- Purpose: ties together the two cross tubes of a loader rake's frame and gives the loader's own plate, 603 x 241 mm, a flat face to bear on.
- Datum: centre line of the rake, at the lower tube's axis.
- Tubes: 60 mm square, 8 mm corner radii, axes at heights 0 and 295. The plate lies on their rear faces and is welded to both.
- Side cheeks stand at its edges, inner faces 609 mm apart. A lip and a ledge are welded to its rear.
- Two cylinder brackets, 10 mm thick, at ±37.5 mm, have heels that reach 7 mm behind the tubes at height 325. They need support there.
- The cylinder pushes rearward on the brackets with 26 kN at height 455.
- Outdoor use, mud and rain.
- 1,200 a year.

A plain flat plate does most of this: 8 mm S355, laser cut, 609 mm wide to meet the cheeks.

Its main edges are at heights of -18 and 313 mm, 12 mm short of each tube's outer side. That leaves part of the tube's flat face free for a fillet weld along the edge.

The brackets need more. Their push tips them backward, so their heels press down. A lug 100 mm wide rises from the top edge to 325 mm, level with the upper tube, and carries the heels in the plane of the plate, where it is stiff. With 8 mm of thickness it takes the whole 7 mm reach of each heel. It extends 7.5 mm past the brackets' outer faces, which leaves room for a weld there.

All corners have 5 mm radii, including the two inner ones beside the lug, where a sharp corner would start a crack. Powder coat follows welding.

The part in CadQuery (millimetres):

```python
"""Mount plate. z = 0 is level with the lower tube's axis; y = 0 is the face on the tubes, 30 mm behind that axis, and y runs rearward."""

import cadquery as cq

TUBE = 60
TOP_V = 295  # axis of the top tube
LUG_W = 100
LOADER_W = 603
POCKET_W = LOADER_W + 6
MOUNT_T = 8
MOUNT_V0, MOUNT_V1 = -18, TOP_V + 18

lug = (
    cq.Workplane("XZ")
    .center(0, TOP_V)
    .rect(LUG_W, TUBE)
    .extrude(-MOUNT_T)
)

plate = (
    cq.Workplane("XZ")
    .center(0, (MOUNT_V0 + MOUNT_V1) / 2)
    .rect(POCKET_W, MOUNT_V1 - MOUNT_V0)
    .extrude(-MOUNT_T)
    .union(lug)
    .edges("|Y")
    .fillet(5)
)

result = plate
```
